The motor bay of a granulator is closed by a sheet hatch that is taken off for service. Under each end of its level top lies a cross member, which carries the hatch and ties the bay's two side walls together.

What it has to do:
- span between the walls, whose facing sides are 480 apart, and be held by one M8 screw through each wall, 8 below the hatch's underside;
- at the front, take two M8 screws from above, 100 to each side of the middle;
- bear a person leaning on its middle with 500 N;
- stay within 17.5 of the hatch's underside, because the motor's terminal box swings past below;
- suit a painted, dry interior.

Each machine has two alike, so 300 are needed a year.

With threads wanted in the ends and in the top, a solid bar is simpler than a folded section with nuts. It is S235 flat bar, 25 x 16, sawn to 480, then drilled and tapped.

The height of 16 is settled from two sides. The terminal box leaves 17.5. The M8 thread in each end, 20 deep and at mid-height, keeps 4 mm of steel above and below it.

Leaning on the middle gives 500 x 480 / 4 = 60,000 N·mm. Over a section modulus of 25 x 16² / 6 = 1,067 mm³ that is 56 MPa, even with the ends taken as free to tilt.

The two hatch threads go right through, so the tap runs out and chips fall clear. The bar is symmetrical end for end, so the same piece serves at the rear too, where the hatch threads stay empty.

CAD program (FreeCAD, mm):

```python
"""Hatch rail. The origin is the bar's centre, 8 below the hatch's underside; x runs from wall to wall, and z is up."""

import FreeCAD as App
import Part
from FreeCAD import Vector

UP = Vector(0, 0, 1)
RIGHT = Vector(1, 0, 0)
SIDES = (-1, 1)


def drill(point, d, depth, way=UP):
    """A hole from a point on a face, way pointing out of the work."""
    return Part.makeCylinder(d / 2, depth, point, way * -1)


BAY = 240  # half the distance between the side walls
HATCH_SCREW_X = 100
RAIL = 25
RAIL_THICK = 16

rail = Part.makeBox(2 * BAY, RAIL, RAIL_THICK, Vector(-BAY, -RAIL / 2, -RAIL_THICK / 2))
holes = [drill(Vector(side * BAY, 0, 0), 8, 20, RIGHT * side) for side in SIDES]
holes += [drill(Vector(side * HATCH_SCREW_X, 0, RAIL_THICK / 2), 8, RAIL_THICK) for side in SIDES]

result = rail.cut(holes)
Part.show(result)
```
